- Purpose: set the incoming compressed air spinning, so that water drops are thrown against the wall of the bowl below.
- Datum: lower end of the valve seat; heights count upward.
- Valve seat, inside: a 16.8 mm round barrel up to 8 mm, then a hexagon 17 mm across flats up to 13 mm. The part must not turn on it.
- Filter holder, below: a 20 mm flange with its top at 0 and two flats 18 mm apart. It is screwed on after this part.
- Bowl, outside: 25.3 mm bore at 0, slightly wider above. It is pushed up over this part and unscrewed at each filter change.
- Air arrives from a curved duct that opens at 13 mm, between radii of 9 and 12.8 mm, on one side only.
- Flow 1,200 l/min of free air at 10 bar; oily and wet, 0 to 50 °C.
- 50,000 a year.

The air comes down on one side and must leave turning, in the narrow ring between valve seat and bowl. I use ten vanes at 45°, which give the air that follows them about as much speed round the bowl as down it. They reach 25 mm across, close to the 25.3 mm bore, so little air slips past their ends. Between them, though, over a third of the passage is open straight down, so the air as a whole turns less than 45°.

The part is moulded in acetal. Each vane covers 4.4 mm of the circumference, and at the ring they stand 6.3 mm apart. Seen from above they don't overlap, so the tool opens straight, without slides.

The ring that carries them is 1.5 mm thick and 8 mm high. It fills the space between the hexagon's underside and the holder's flange, which keeps it in place without a fastener.

Three keys rise 2 mm from the ring and lie against three flats of the hexagon with 0.1 mm of clearance. Without them the air would spin the cap instead of the cap spinning the air.

The model, in OpenSCAD:

```openscad
// Swirl cap.

$fn = 96;

SEAT_AF = 17;
SWIRL_H = 8;
VANES = 10;

VANE = [[-2.2, 0], [-0.8, 0], [2.2, 3], [0.8, 3]];

eps = 0.01;

module vanes() {
    difference() {
        intersection() {
            union() {
                for (k = [0 : VANES - 1])
                    rotate([0, 0, k * 360 / VANES])
                        rotate([90, 0, 90])
                            linear_extrude(13)
                                polygon(VANE);
            }
            cylinder(r = 12.5, h = SWIRL_H);
        }
        translate([0, 0, -eps])
            cylinder(r = SEAT_AF / 2 + 1, h = SWIRL_H + 2 * eps);
    }
}

module ring() {
    rotate_extrude()
        polygon([
            [SEAT_AF / 2 + 0.1, 0],
            [10.1, 0],
            [10.1, 3],
            [10, SWIRL_H],
            [SEAT_AF / 2, SWIRL_H]
        ]);
}

// Keys on three flats of the seat's hexagon keep the vanes from spinning
module keys() {
    for (a = [0, 120, 240])
        rotate([0, 0, a])
            translate([SEAT_AF / 2 + 0.7 - 1.2 / 2, -3.6 / 2, SWIRL_H - eps])
                cube([1.2, 3.6, 2 + eps]);
}

union() {
    vanes();
    ring();
    keys();
}
```
